Removable far cheek of the robot's shoulder fork. Datum: shoulder axis and inner face; x rearward, y up, mm.

- Housing: M5 screws at (−28.5, −95), (−28.5, −137), (39, −157), (93, −122), (52, −71.5); 4 mm dowels at (−32.5, −116), (94.5, −98). Its outline is 63 in radius round the axis.
- Hollow pivot: 75 pilot, six M3 on an 83 circle, flange seat 19 out.
- Stop pin: 10 thick, radius 53, reaches 15 in, travels from 9.5° to 190.5°. Buffers 15 thick, on radius 52 in a 15 wide track, need 72° beyond each end.
- Gauge pin: 4 thick, radius 50, at 280°.
- A 60 square motor at (48, −110) pokes 14 through, with the harness beside it. It slides 1.5 up or down from there to tension its belt.
- Cover: seats 25 out, M3 at (0, 58.5), (−31.5, −59.5), (−28, −155), (96.5, −140), (71.5, −58).
- Harness: tie mount on an M3 at (−2, −66), seat 19 out; M4 earth screw at (26, −73.5).
- Turntable: its flat top, at y = −166, carries the housing and lies under this cheek too.

Loads: 1.7 kN on the pivot, 24 J into a buffer. 200 yearly.

This cheek carries a bearing pivot and an end stop on one side and houses cables on the other. I mill it to 25 mm from 30 mm plate of 6061-T6: first the inner face with bore and groove, then the cable chamber.

Round the pivot the metal stays 19 mm thick. The stop groove is 15.5 mm deep, which clears the buffers by 0.5 mm and leaves a 3.5 mm floor. Between the 75 mm bore and the groove stands a 7 mm wall, which also holds the pivot's screws. The groove leaves a short land at 280°, and the gauge hole goes there.

Elsewhere a 7 mm web takes the M5 screws, and a 4 mm rim carries the cover. A 96 × 66 mm window passes motor and harness. An upper edge at y = −79 stops the motor 0.5 mm short of the slack end of its slide, so I centre the window at y = −111: its edge at y = −78 then clears the motor by 0.5 mm. The motor's corners are fluted for its flange screws, and so clear the window's 9 mm corner radii.

One dowel enters a round hole. The other enters a slot of 4.5 × 4.02 mm, so the pair fixes the angle but tolerates an error in spacing. A lower edge at y = −166 touches the turntable with no gap, and a small error there keeps the dowels from entering. I therefore mill that edge 0.2 mm short, to y = −165.8, which leaves the rim 3.8 mm thick there. A boss for a cable tie and an earth thread complete the chamber.

The part in CadQuery (millimetres):

```python
"""Shoulder support. x and y are the brief's; the inner face lies at z = -45, and outward is -z."""

import math
import cadquery as cq

J2_HEIGHT = 351


def polar(radius, angle, centre=(0, 0)):
    return centre[0] + radius * math.cos(math.radians(angle)), centre[1] + radius * math.sin(math.radians(angle))


def ring(diameter, count, first=0):
    return [polar(diameter / 2, first + 360 * k / count) for k in range(count)]


PITCH = {2.5: 0.45, 3: 0.5, 4: 0.7, 5: 0.8, 6: 1}
CLEAR = {2.5: 2.7, 3: 3.4, 4: 4.5, 5: 5.5, 6: 6.6}
LEAD = 0.5  # lead-in of seats and spigots
DOWEL = 4
DOWEL_SLOT, SLOT_LEAD = (4.5, DOWEL + 0.02), 0.3  # the first dowel of each pair enters a slot, the second a reamed hole
PIN_ANGLE = 60
BUFFER_RADIUS, BUFFER_SWEEP, BUFFER_THICK, BUFFER_GROOVE = 52, 72, 15, 15
OVERTRAVEL, STOP_PLAY = 0.5, 0.5
ZERO_PINS = [polar(50, 280)]
LOBE = 19  # thickness of a support round its pivot and stop groove
PIVOT_PILOT, PIVOT_SCREWS = 75, ring(83, 6)
TABLE_TOP = 185
SHOULDER_SOLE = TABLE_TOP - J2_HEIGHT
SOLE_RELIEF = 0.2  # gap above the turntable: the dowels alone place the cheek
SHOULDER = [(0, 0, 63), (-62, -68, -26), (211, -112, 250), (-23, SHOULDER_SOLE + 13, 13),
            (92, SHOULDER_SOLE + 10, 10), (47, -108, 55), (123, -20, -60)]
SHOULDER_IN = 45
SHOULDER_OUT = 70
WEB = 7
SHOULDER_BOLTS = [(-28.5, -95), (-28.5, -137), (39, -157), (93, -122), (52, -71.5)]
SHOULDER_DOWELS = [(-32.5, -116), (94.5, -98)]
SHOULDER_WINDOW, SHOULDER_TIE, SHOULDER_EARTH = (32, -111, 96, 66), (-2, -66), (26, -73.5)
COVER_SCREWS = [(0, 58.5), (-31.5, -59.5), (-28, -155), (96.5, -140), (71.5, -58)]
SHOULDER_FLOOR = SHOULDER_IN + WEB
RANGE = (-50, 130)


def tangents(arcs):
    """For each arc, the direction of the outward normal where the outline leaves it."""
    ways = []
    for a, b in zip(arcs, arcs[1:] + arcs[:1]):
        cosine = (a[2] - b[2]) / math.dist(a[:2], b[:2])
        ways.append(math.degrees(math.atan2(b[1] - a[1], b[0] - a[0]) - math.acos(cosine)))
    return ways


def contour(arcs, inset=0):
    """The closed outline of arcs and their tangents."""
    ways = tangents(arcs)
    outline = cq.Workplane("XY").moveTo(*polar(arcs[0][2] - inset, ways[-1], arcs[0]))
    for k, arc in enumerate(arcs):
        start, end, following = ways[k - 1], ways[k], arcs[(k + 1) % len(arcs)]
        sweep = (end - start) % 360 - (360 if arc[2] < 0 else 0)
        middle, leaves = [polar(arc[2] - inset, start + sweep * f, arc) for f in (0.5, 1)]
        outline = outline.threePointArc(middle, leaves)
        if k < len(arcs) - 1:
            outline = outline.lineTo(*polar(following[2] - inset, end, following))
    return outline.close()


def discs(points, radius):
    return [cq.Face.makeFromWires(cq.Wire.makeCircle(radius, cq.Vector(x, y, 0), cq.Vector(0, 0, 1)))
            for x, y in points]


def pocket(outline, corner, z0, z1, *islands):
    """What a cutter leaves hollow of an area round its bosses: all inside corners have this radius."""
    area = cq.Face.makeFromWires(outline.val())
    for island in islands:
        area = area.cut(*island).clean()
    wire = max(area.Faces(), key=lambda f: f.Area()).outerWire()
    wire = wire.offset2D(-corner)[0].offset2D(corner)[0]
    return cq.Workplane("XY").newObject([wire]).toPending().extrude(z1 - z0).translate((0, 0, z0))


def sink(points, z, way, *profile):
    """Tools of a (radius, height) profile, sunk into a face at height z that looks up (1) or down (-1)."""
    tool = (
        cq.Workplane("XZ")
        .polyline([(0, 0)] + [(r, way * h) for r, h in profile])
        .close()
        .revolve(360, (0, 0, 0), (0, 1, 0))
        .val()
    )
    return (
        cq.Workplane("XY", origin=(0, 0, z))
        .pushPoints(points)
        .eachpoint(lambda place: tool.moved(place), useLocalCoordinates=True)
    )


def drilled(points, z, way, d, depth):
    return sink(points, z, way, (d / 2, 0), (d / 2, -depth), (0, -depth))


def bored(points, z, way, d, depth, lead=LEAD):
    return sink(points, z, way, (d / 2 + lead, 0), (d / 2, -lead), (d / 2, -depth), (0, -depth))


def tapped(points, z, way, size, depth):
    """Blind threads, drilled three pitches deeper."""
    core, floor = (size - PITCH[size]) / 2, depth + 3 * PITCH[size]
    return sink(points, z, way, (size / 2, 0), (size / 2, -depth), (core, -depth), (core, -floor),
                (0, -floor - core * math.tan(math.radians(20))))


def slotted(body, dowels, z, depth):
    """A dowel's slot: its flanks clock the piece, and its length frees the distance to the other dowel."""
    (x0, y0), (x1, y1) = dowels
    angle = math.degrees(math.atan2(y1 - y0, x1 - x0))
    slot = cq.Workplane("XY", origin=(x0, y0, z - depth)).slot2D(*DOWEL_SLOT, angle).extrude(depth)
    lead = cq.Workplane("XY", origin=(x0, y0, z - SLOT_LEAD)).slot2D(*DOWEL_SLOT, angle).extrude(SLOT_LEAD, taper=-45)
    return body.cut(slot).cut(lead)


def stop_groove(z):
    """The groove for a stop pin or dog and its buffers, sunk into a face that looks up."""
    depth = BUFFER_THICK + STOP_PLAY
    start = PIN_ANGLE + RANGE[0] - OVERTRAVEL - BUFFER_SWEEP
    end = PIN_ANGLE + RANGE[1] + OVERTRAVEL + BUFFER_SWEEP
    half, middle = BUFFER_GROOVE / 2, (start + end) / 2
    inner, outer = BUFFER_RADIUS - half, BUFFER_RADIUS + half
    return (
        cq.Workplane("XY", origin=(0, 0, z - depth))
        .moveTo(*polar(outer, start))
        .threePointArc(polar(outer, middle), polar(outer, end))
        .threePointArc(polar(half, end + 90, polar(BUFFER_RADIUS, end)), polar(inner, end))
        .threePointArc(polar(inner, middle), polar(inner, start))
        .threePointArc(polar(half, start - 90, polar(BUFFER_RADIUS, start)), polar(outer, start))
        .close()
        .extrude(depth)
    )


thick = SHOULDER_OUT - SHOULDER_IN
piece = contour(SHOULDER).extrude(thick).translate((0, 0, -SHOULDER_OUT))
piece = piece.cut(
    cq.Workplane("XY", origin=(0, SHOULDER_SOLE, -SHOULDER_OUT))
    .box(400, 2 * SOLE_RELIEF, thick, centered=(True, True, False))
)

# hollows and window
inside = contour(SHOULDER, 4)
posts = discs(COVER_SCREWS, 4.5)
piece = piece.cut(pocket(inside, 6.5, -SHOULDER_OUT, -SHOULDER_IN - LOBE, posts))
piece = piece.cut(pocket(inside, 6.5, -SHOULDER_IN - LOBE, -SHOULDER_FLOOR,
                         posts, discs([(0, 0)], 62), discs([SHOULDER_TIE], 10)))
piece = piece.cut(
    cq.Workplane("XY", origin=(*SHOULDER_WINDOW[:2], -SHOULDER_FLOOR))
    .box(*SHOULDER_WINDOW[2:], WEB, centered=(True, True, False))
    .edges("|Z")
    .fillet(9)
)

# pivot seat and stop groove
piece = (
    piece
    .cut(bored([(0, 0)], -SHOULDER_IN - LOBE, -1, PIVOT_PILOT, LOBE))
    .cut(tapped(PIVOT_SCREWS, -SHOULDER_IN - LOBE, -1, 3, 8))
    .cut(stop_groove(-SHOULDER_IN))
)

# bolts, dowels and screws
piece = piece.cut(drilled(SHOULDER_BOLTS, -SHOULDER_IN, 1, CLEAR[5], WEB))
piece = slotted(piece, SHOULDER_DOWELS, -SHOULDER_IN, WEB)
piece = (
    piece
    .cut(bored(SHOULDER_DOWELS[1:], -SHOULDER_IN, 1, DOWEL, WEB, 0.3))
    .cut(bored(ZERO_PINS, -SHOULDER_IN, 1, DOWEL, LOBE, 0.3))
    .cut(tapped([SHOULDER_TIE], -SHOULDER_IN - LOBE, -1, 3, 7))
    .cut(drilled([SHOULDER_EARTH], -SHOULDER_IN, 1, 4, WEB))
    .cut(tapped(COVER_SCREWS, -SHOULDER_OUT, -1, 3, 6.5))
)

result = piece
```
